This rack presents 96 loose pipette tips, 8 x 12 at 9 mm pitch, to a machine that presses into all of them at once with 800 N; 150 are needed a year, and users lift it by hand and autoclave it at 121 °C. It sits on the rim of a plastic tray with the standard 127.76 x 85.48 mm footprint, open in the middle, and is located by four pins 3 mm across and 6 mm high at x ±60, y ±39 from the centre. Tips have a 5.5 mm stem under a collar 7.2 mm across and 10 mm high; their mouths must stand 19 mm above the tray's rim, a flat plate comes down to 0.5 mm above the mouths, and the user must see which side is the front.

All 96 tips should seat at the same depth, so the rack must stay flat across an open tray. In solid 6061-T6 it is 9 mm thick, which follows from 19 mm less the 10 mm collar. Across the short span, through a row of holes, 800 N gives about 11 MPa and less than 0.03 mm of sag. Polypropylene of the same shape would sag about 1 mm. Milled and anodised, the rack also stands the autoclave.

The holes are 5.8 mm, 0.3 mm over the stem, with a 0.5 mm lead-in.

A 3.5 mm flange has the standard footprint. The block above it is 123 x 81 mm with its corners cut off by 7 mm. The 6 mm pins can therefore pass through 3.4 mm holes in the flange and stand free beside the block.

Two upright grips, 100 mm long and 2 mm thick, rise 7 mm at front and back. They end 3 mm below the tip mouths, so the plate coming down can't touch them. A V notch in one grip marks the front.

CAD program (build123d, mm):

```python
"""Tip rack. Solid, so that it stays flat under the force of tip loading."""

from math import radians, tan
from build123d import *

PITCH, COLUMNS, ROWS = 9, 12, 8
CHANNELS = [((i - (COLUMNS - 1) / 2) * PITCH, (j - (ROWS - 1) / 2) * PITCH) for j in range(ROWS) for i in range(COLUMNS)]
SBS = (127.76, 85.48)
PIN_GRID = (120, 78)
PIN_D = 3
RACK_FLANGE = 3.5
RACK_H = 9
RACK_TOP = (123, 81)
RACK_WALL = 2
GRIP_L, GRIP_H, GRIP_CHAMFER, GRIP_NOTCH, RACK_CORNER = 100, 7, 4, 5, 7
TIP_HOLE, TIP_LEAD, PIN_HOLE = 5.8, 0.5, PIN_D + 0.4  # tip hole 200
ON = (Align.CENTER, Align.CENTER, Align.MIN)
CUT = Mode.SUBTRACT


def grid(w, h, at=(0, 0)):
    return [(at[0] + i * w / 2, at[1] + j * h / 2) for i in (-1, 1) for j in (-1, 1)]


def holes(places, d, top, bottom):
    """Cuts a round hole at each place, between two heights on its axis."""
    with Locations(*places), Locations((0, 0, bottom)):
        Cylinder(d / 2, top - bottom, align=ON, mode=CUT)


def outline(*corners):
    """A polygon of corners (x, y) or, rounded, (x, y, radius)."""
    with BuildSketch() as sketch:
        Polygon(*[c[:2] for c in corners], align=None)
        for x, y, r in (c for c in corners if len(c) == 3):
            fillet(sketch.vertices().sort_by_distance((x, y, 0))[0], r)
    return sketch.sketch


def rounded(w, h, r, places=((0, 0),)):
    with BuildSketch() as sketch, Locations(*places):
        RectangleRounded(w, h, r)
    return sketch.sketch


def pad(sketch, start, end, plane=Plane.XY, mode=Mode.ADD, taper=0):
    """Extrudes a sketch between two offsets of a plane."""
    with BuildSketch(plane.offset(start)) as placed:
        add(sketch)
    extrude(placed.sketch, end - start, taper=taper, mode=mode)


(w, d), top, half, mouth = RACK_TOP, RACK_H + GRIP_H, GRIP_L / 2, GRIP_NOTCH * tan(radians(30))
with BuildPart() as part:
    pad(rounded(*SBS, 2.5), 0, RACK_FLANGE)
    with BuildSketch(Plane.XY.offset(RACK_FLANGE)) as block:
        Rectangle(w, d)
        chamfer(block.vertices(), RACK_CORNER)
    extrude(amount=RACK_H - RACK_FLANGE)
    for side in (-1, 1):
        notch = [(mouth, top), (0, top - GRIP_NOTCH), (-mouth, top)] if side > 0 else []  # marks the front
        grip = outline((-half, RACK_H), (half, RACK_H), (half, top - GRIP_CHAMFER), (half - GRIP_CHAMFER, top), *notch, (GRIP_CHAMFER - half, top), (-half, top - GRIP_CHAMFER))
        pad(grip, side * d / 2, side * (d / 2 - RACK_WALL), Plane.XZ)
    with Locations(*[(x, y, RACK_H) for x, y in CHANNELS]):
        CounterSinkHole(TIP_HOLE / 2, TIP_HOLE / 2 + TIP_LEAD, RACK_H, 90)
    holes(grid(*PIN_GRID), PIN_HOLE, RACK_FLANGE, 0)

result = part.part
```
